Please design the rolling element for a small radial bearing. Each bearing holds 22, so we need 22,000,000 a year.

It rolls between a hardened 20 mm shaft and a fixed outer raceway of 24.03 mm. With all elements pushed outward, the circle left inside them should be 20.03 mm; their size may take up no more than 0.012 mm of that circle's tolerance. Each sits in a cage pocket 16.0 mm long and 2.12 mm wide with 0.25 mm corner radii, and wants 0.1 to 0.4 mm of end play.

The worst shock puts 6,020 N across one element, from shaft to raceway. The shaft may slope by 2 minutes of arc. At top speed the element spins at about 55,000 rpm in its pocket, in gear oil.

The two circles fix the diameter: (24.03 − 20.03) / 2 = 2 mm. Two needles lie across the bearing, so each may vary by 0.006 mm, which is h6. That calls for centreless grinding after hardening, then polishing.

I choose 100Cr6, hardened through, because the whole section is loaded from both sides. The shock is 6,020 / 15.2 = 396 N per mm of line between the edge radii. On the shaft that presses at about 4,000 MPa, the static limit for roller bearings, so the hardened needle bears it with nothing to spare. Blanks are cut from wire and their ends formed on a header, which suits 22 million a year.

A length of 15.8 mm leaves 0.2 mm of end play. The ends are flat, with 0.3 mm edge radii that clear the pocket's corners.

A straight cylinder would dig in at one end when the shaft slopes. So the last 2 mm at each end curves away by 0.01 mm, starting tangent to the straight middle. Two minutes over half the length is 7.9 × 0.00058 = 0.0046 mm, less than that drop. Needles for one bearing are sorted to within 0.002 mm, so that they share the load.

The model, in CadQuery:

```python
"""Needle. A flat-ended roller."""

import math

import cadquery as cq

NEEDLE_D = 2
NEEDLE_L = 15.8
NEEDLE_EDGE_R = 0.3
CROWN = 0.01  # a side; takes the peak of pressure off each end
CROWN_L = 2


def needle_section():
    """A quarter of the lengthwise section: half the straight middle, one crown, and a rounded edge that blends into it."""
    r, end = NEEDLE_D / 2, NEEDLE_L / 2
    crown_r = (CROWN_L**2 + CROWN**2) / (2 * CROWN)
    crown_x = r - crown_r  # centre of the crown's arc

    # the angle along the crown at which the rounded edge begins
    blend = math.asin((CROWN_L - NEEDLE_EDGE_R) / (crown_r - NEEDLE_EDGE_R))
    blend_start = (
        crown_x + crown_r * math.cos(blend),
        end - CROWN_L + crown_r * math.sin(blend),
    )
    blend_end = (crown_x + (crown_r - NEEDLE_EDGE_R) * math.cos(blend), end)

    return (
        cq.Workplane("XZ")
        .lineTo(r, 0)
        .lineTo(r, end - CROWN_L)
        .tangentArcPoint(blend_start, relative=False)
        .tangentArcPoint(blend_end, relative=False)
        .lineTo(0, end)
        .close()
    )


needle = (
    needle_section()
    .revolve(360, (0, 0, 0), (0, 1, 0))
    .mirror("XY", union=True)
)

result = needle
```
